A toy car is driven only by the air that this propeller throws rearward. It sits on a motor shaft 2 mm in diameter that stands 9.5 mm out of the can. Round the shaft the can has a bearing nose, 6 mm wide and 1.7 mm high, which must not be rubbed.

The motor gives 0.74 N·mm at 9,000 rpm, and on its two AA cells we expect about 8,100. It can be wired to turn either way. We hope for about 0.08 N of thrust. The motor's foam mount ends 5 mm ahead of the can's end face and is 70 mm across; stay within that diameter.

There is no guard, and children of eight will be near it, so it must be light and must not splinter. Pupils fit it without glue, and it has to stay on. Annual quantity: 50,000.

PP is tough, light and does not splinter, so I injection-mould the propeller in it.

It has four blades and is 56 mm across. The blades are 0.8 mm thick, measured along the shaft, and flatten from about 25° at the hub to about 12° at the tip. At a radius of 20 mm that is a pitch of about 40 mm, or 5.4 m/s at 8,100 rpm. A blade weighs about 0.2 g and pulls outward with only 2 to 3 N. Where the blade meets the hub, each face still swells by about 0.3 mm, to stiffen the root.

The hub is a hollow dome of 13.5 mm with a 1.2 mm wall, and a boss inside it takes the shaft. The bore is 5 mm deep. A flared mouth guides the shaft, and three flats across 1.92 mm grip it over the last 4 mm. With the shaft bottomed, the boss stands 2.8 mm clear of the bearing nose.

The mould parts along the edges of each blade, so no slides are needed.

The part in CadQuery (millimetres):

```python
"""Propeller. Four blades on a hollow, domed hub. Origin: the middle of the hub's open rim, 6 mm behind the can's end face.
+z points rearward, the way the air goes when the propeller turns counter-clockwise, seen from behind."""

from math import radians, sqrt, tan
import cadquery as cq

FINE_DRAFT = 0.6
BORE_D = 2.06
BORE_LANDS = 2.04
BORE_FLATS = 1.92
MOTOR_X = 65.5
SHAFT_OUT = 9.5
PROP_X = 71.5
PROP_D, BLADES, BLADE_T, BLADE_Z, BLADE_CAMBER = 56, 4, 0.8, 2.4, 0.8
BLADE_ROOT, BLADE_TIP = (4, 27), (30, 11)  # radius and blade angle
BLADE_EDGE = ((6, 3), (10, 5), (15, 7.8), (20, 9.3), (24, 8.3), (26.8, 4.9))  # radius and half chord
PROP_HUB_D, PROP_HUB_H, PROP_DOME, PROP_WALL = 13.5, 6.5, 0.8, 1.2
PROP_BOSS_D, PROP_BOSS_OUT = 4.5, 1.5
BLEND_R, BLEND_SWELL = 8.5, 0.8  # inside this radius each face of a blade swells into the hub


def slope(angle):
    return tan(radians(angle))


def press_bore(depth, grip):
    """A blind, tapered bore with three lands that guide a shaft, and step in to grip it at the bottom. Origin: its mouth."""
    mouth_r, land_r, flat_r = BORE_D / 2 + depth * slope(FINE_DRAFT), BORE_LANDS / 2, BORE_FLATS / 2
    flat = (
        cq.Workplane("XZ")
        .polyline([(flat_r, depth), (flat_r, depth - grip), (land_r, depth - grip - 0.5), (land_r, 0), (mouth_r + 0.1, 0), (mouth_r + 0.1, depth)])
        .close()
        .extrude(flat_r, both=True)
    )
    bore = cq.Workplane(obj=cq.Solid.makeCone(mouth_r, BORE_D / 2, depth))
    for i in range(3):
        bore = bore.cut(flat.rotate((0, 0, 0), (0, 0, 1), i * 120))
    return bore.union(cq.Workplane(obj=cq.Solid.makeCone(mouth_r + 0.3, flat_r - 0.1, 0.6)))


def blade_sheet(low, high, swell=0):
    """A twisted, cambered sheet along +x, from low to high above the blade's middle; each face rises by swell at its root."""
    half, (root_r, root_angle), (tip_r, tip_angle) = 14, BLADE_ROOT, BLADE_TIP
    sections = []
    for radius, more in ((root_r, swell), (BLEND_R, 0), (tip_r, 0)):
        rise = half * (slope(root_angle) + (slope(tip_angle) - slope(root_angle)) * (radius - root_r) / (tip_r - root_r))
        bottom, top = BLADE_Z + low - more, BLADE_Z + high + more
        sections.append(
            cq.Workplane("YZ", origin=(radius, 0, 0))
            .moveTo(-half, bottom + rise + BLADE_CAMBER)
            .threePointArc((0, bottom), (half, bottom - rise + BLADE_CAMBER))
            .lineTo(half, top - rise + BLADE_CAMBER)
            .threePointArc((0, top), (-half, top + rise + BLADE_CAMBER))
            .close()
            .val()
        )
    return cq.Workplane(obj=cq.Solid.makeLoft(sections, True))


sheet, r = blade_sheet(-BLADE_T / 2, BLADE_T / 2, BLEND_SWELL), PROP_HUB_D / 2
depth = MOTOR_X + SHAFT_OUT - PROP_X + PROP_BOSS_OUT
bore = press_bore(depth, depth - 1)
blade = (
    cq.Workplane("XY")
    .spline([*BLADE_EDGE, (PROP_D / 2, 0), *[(x, -y) for x, y in BLADE_EDGE[::-1]]])
    .lineTo(5.2, -2.6)
    .lineTo(5.2, 2.6)
    .close()
    .extrude(PROP_HUB_D, both=True)
    .intersect(sheet)
)

shoulder = (r - 0.05, PROP_HUB_H - PROP_DOME)
dome_r = (shoulder[0] ** 2 + PROP_DOME**2) / (2 * PROP_DOME)
dome_mid = (shoulder[0] / 2, PROP_HUB_H - dome_r + sqrt(dome_r**2 - (shoulder[0] / 2) ** 2))
propeller = (
    cq.Workplane("XZ")
    .moveTo(0, PROP_HUB_H)
    .lineTo(0, 0)
    .lineTo(r, 0)
    .lineTo(*shoulder)
    .threePointArc(dome_mid, (0, PROP_HUB_H))
    .wire()
    .revolve(360, (0, 0, 0), (0, 1, 0))
    .edges(cq.selectors.RadiusNthSelector(0))  # the shoulder, the smallest circle
    .fillet(1.2)
)
for i in range(BLADES):
    propeller = propeller.union(blade.rotate((0, 0, 0), (0, 0, 1), i * 360 / BLADES))

roof = PROP_HUB_H - PROP_DOME - PROP_WALL + 0.3
hollow = cq.Workplane(obj=cq.Solid.makeCone(r - PROP_WALL, r - PROP_WALL - 0.1, roof))
boss = cq.Workplane(obj=cq.Solid.makeCone(PROP_BOSS_D / 2 - 0.1, PROP_BOSS_D / 2, roof + PROP_BOSS_OUT))
propeller = (
    propeller.cut(hollow)
    .union(boss.translate((0, 0, -PROP_BOSS_OUT)))
    .cut(bore.translate((0, 0, -PROP_BOSS_OUT)))
)

result = propeller
```
